A hot block is raised 25 mm by a lead screw between two guide rods. This piece is the moving platform between the screw's nut and the sprung block.

Datum: the screw's axis; x and y in mm.

- Guide bushes at x = ±52, y = 0: outside 18.03, 20 long, with a 24 mm flange on top.
- Nut below: barrel 10.2, four M3 threads on an 8 mm radius, on the x and y axes.
- Block above, on four shoulder screws with M5 threads at x = ±20, y = ±42.
- Two M3 stop posts on top at (-22, -14) and (22, 14).
- Sensor flag below: M3 at (-49.8, -45) and (-49.8, -21).
- Cable clip on top: M4 at (-46, 24).
- The lift can push with 120 N. The block runs at 96 °C, 24 mm above, and the platform gets warm.
- 500 a year.

All the neighbours meet at one level, so the platform is a flat plate: 132 x 104 x 6 mm in 6061, with 8 mm corners. It is milled, because the bush holes must be square to the plate and at the right distance.

The bushes are pressed into 18 mm holes and their flanges lie on top. The plate's ends reach 2 mm past those flanges. The nut's barrel enters a 10.4 mm hole, and four M3 screws from above draw its flange against the underside.

At full push, half of the 120 N bends the plate over 42 mm, from the screw's axis to a pair of shoulder screws: 2.5 N m. Along the line of the bushes about 79 mm of width is left between the holes, so the stress is 2,520 / (79 x 6²/6) = 5 MPa.

The remaining threads go right through the 6 mm, so stops, flag and clip need no nuts.

CAD program (OpenSCAD, mm):

```openscad
// Heater carrier. The screw's axis stands at x = 0, y = 180 here, and the plate's underside lies at z = 54.

$fn = 96;

STATION_R = 180;
NUT_BARREL = 10.2;
NUT_SCREW_R = 8;
FLAG_HOLE = 4.8;
FLAG_PITCH = 8;
CARRIER = [132, 104, 6];
CARRIER_Z = 54;
GUIDE_X = 52;
BUSH = [12, 18, 20, 24, 3];  // bore, outside, length, flange, its thickness
FLOAT_POSTS = [40, 84];
FLOAT_STOPS = [[-22, -14], [22, 14]];
HEATER_FLAG_AT = [-45, 147];
HEATER_CLIP_AT = [-46, 204];
CLEAR_M3 = 3.4;

function ring(r, count, about = [0, 0]) =
    [for (k = [0 : count - 1]) about + r * [cos(360 * k / count), sin(360 * k / count)]];

function corners(size, about = [0, 0]) =
    [for (x = [-1, 1], y = [-1, 1]) about + [x * size[0] / 2, y * size[1] / 2]];

CENTRE = [0, STATION_R];  // the screw's axis
GUIDES = [for (s = [-1, 1]) [s * GUIDE_X, STATION_R]];
FLAG_SCREWS = [for (k = [-1.5, 1.5]) HEATER_FLAG_AT + [-FLAG_HOLE, k * FLAG_PITCH]];
HEATER_NUT_SCREWS = ring(NUT_SCREW_R, 4, CENTRE);
FLOAT_AT = corners(FLOAT_POSTS, CENTRE);
FLOAT_STOP_AT = [for (p = FLOAT_STOPS) CENTRE + p];

module holes(places, d) {
    for (p = places)
        translate(p) circle(d = d);
}

module station_plate(size, corner) {
    translate(CENTRE)
        offset(r = corner)
            square([size[0] - 2 * corner, size[1] - 2 * corner], center = true);
}

translate([0, 0, CARRIER_Z])
    linear_extrude(height = CARRIER[2])
        difference() {
            station_plate(CARRIER, 8);
            holes(GUIDES, BUSH[1]);
            holes([CENTRE], NUT_BARREL + 0.2);
            holes(HEATER_NUT_SCREWS, CLEAR_M3);
            holes(FLOAT_AT, 5);
            holes([HEATER_CLIP_AT], 4);
            holes(concat(FLOAT_STOP_AT, FLAG_SCREWS), 3);
        }
```
